We need 200 a year of the rotating body of a 5 t drive wheel, which carries a moulded tread 160 mm wide and 25 mm thick on a 360 mm rim. Measured from the tread's middle, two taper roller bearing cups, 320 mm outside and 39 mm wide, stand with their inner faces at ±11 mm, and each takes 24.5 kN. Their cages need an opening of 300 mm between them. A 270 × 320 × 16 mm shaft seal sits with its outer face at 82 mm. At −88 mm a cover closes the other end, with a spigot in a 320 mm bore and sixteen M8 screws on 338 mm; it brings in up to 3.35 kN·m. Inside is gear oil; outside are dust and wet floors.

The rim and the bearings leave a plain ring with 20 mm of wall, which is sand cast in ductile iron and then machined all over its working faces. One bore size, 319.94 mm, serves the cups, the seal and the cover's spigot. It is slightly under 320 mm because the cups turn with the wheel and must be gripped.

Between the cups a shoulder 22 mm wide stands in to 300 mm. It locates both cups and leaves the middle open for the cages and the oil.

Four grooves round the rim, 6 mm wide and 1.5 mm deep, key the tread against side load in addition to its bond. The M8 threads are 16 mm deep and lie near the middle of the wall, with 5 mm of iron inside them and 7 mm outside. Chamfers of 1.5 mm at both mouths lead the cups in.

CAD program (build123d, mm):

```python
"""Hub."""

import math
from build123d import *

def polar(radius, angle):
    return radius * math.cos(math.radians(angle)), radius * math.sin(math.radians(angle))


def bolt_circle(diameter, count, first=0):
    return [polar(diameter / 2, first + k * 360 / count) for k in range(count)]


PITCH = {3: 0.5, 4: 0.7, 5: 0.8, 6: 1, 8: 1.25, 10: 1.5, 12: 1.75}
TAP_DRILL = {3: 2.5, 4: 3.3, 5: 4.2, 6: 5, 8: 6.8, 10: 8.5, 12: 10.2}
RUN_OUT = 2.5  # pitches of drilled hole under a blind thread
RIM_D = 360
RIM_GROOVES, RIM_GROOVE_W, RIM_GROOVE_D = (-60, -20, 20, 60), 6, 357  # key the tread against side load
HUB_OUT, HUB_IN, HUB_WEB_D = -88, 82, 300  # the cups' shoulder, to DIN 5418; inside it the hub is open for the cages and the oil
TAPER_D = 320
CUP_BACK = 11
CUP_SEAT = TAPER_D - 0.06
HUB_SECTION = [(CUP_SEAT, HUB_OUT, 1.5), (RIM_D, HUB_OUT, 1), (RIM_D, HUB_IN, 1), (CUP_SEAT, HUB_IN, 1.5), (CUP_SEAT, CUP_BACK), (HUB_WEB_D, CUP_BACK),
               (HUB_WEB_D, -CUP_BACK), (CUP_SEAT, -CUP_BACK)]
COVER_PCD, HUB_THREAD = 338, 16
COVER_HOLES = bolt_circle(COVER_PCD, 16)
DOWN = (Align.CENTER, Align.CENTER, Align.MAX)


def chamfered(section):
    """The (radius, z) points of a half section, whose corners are (diameter, z) or (diameter, z, chamfer)."""
    corners, points = [Vector(c[0] / 2, c[1]) for c in section], []
    for k, corner in enumerate(corners):
        if len(section[k]) == 2:
            points.append(corner)
        else:
            points += [corner + (other - corner).normalized() * section[k][2] for other in (corners[k - 1], corners[(k + 1) % len(corners)])]
    return [(p.X, p.Y) for p in points]


def half_section(section):
    with BuildSketch(Plane.XZ) as sketch:
        Polygon(*chamfered(section), align=None)
    return sketch.sketch


def drill(diameter, depth):
    Cylinder(diameter / 2, depth, align=DOWN, mode=Mode.SUBTRACT)


def tap(size, depth):
    """A blind thread, with its run-out."""
    drill(size, depth)
    drill(TAP_DRILL[size], depth + RUN_OUT * PITCH[size])


def from_below(points, z):
    return Locations(*[Location((x, y, z), (180, 0, 0)) for x, y in points])


def rim_groove(z):
    return half_section([(RIM_GROOVE_D, z - RIM_GROOVE_W / 2), (RIM_D + 2, z - RIM_GROOVE_W / 2), (RIM_D + 2, z + RIM_GROOVE_W / 2), (RIM_GROOVE_D, z + RIM_GROOVE_W / 2)])


with BuildPart() as hub:
    revolve(half_section(HUB_SECTION), Axis.Z)
    for z in RIM_GROOVES:
        revolve(rim_groove(z), Axis.Z, mode=Mode.SUBTRACT)
    with from_below(COVER_HOLES, HUB_OUT):
        tap(8, HUB_THREAD)

result = hub.part
```
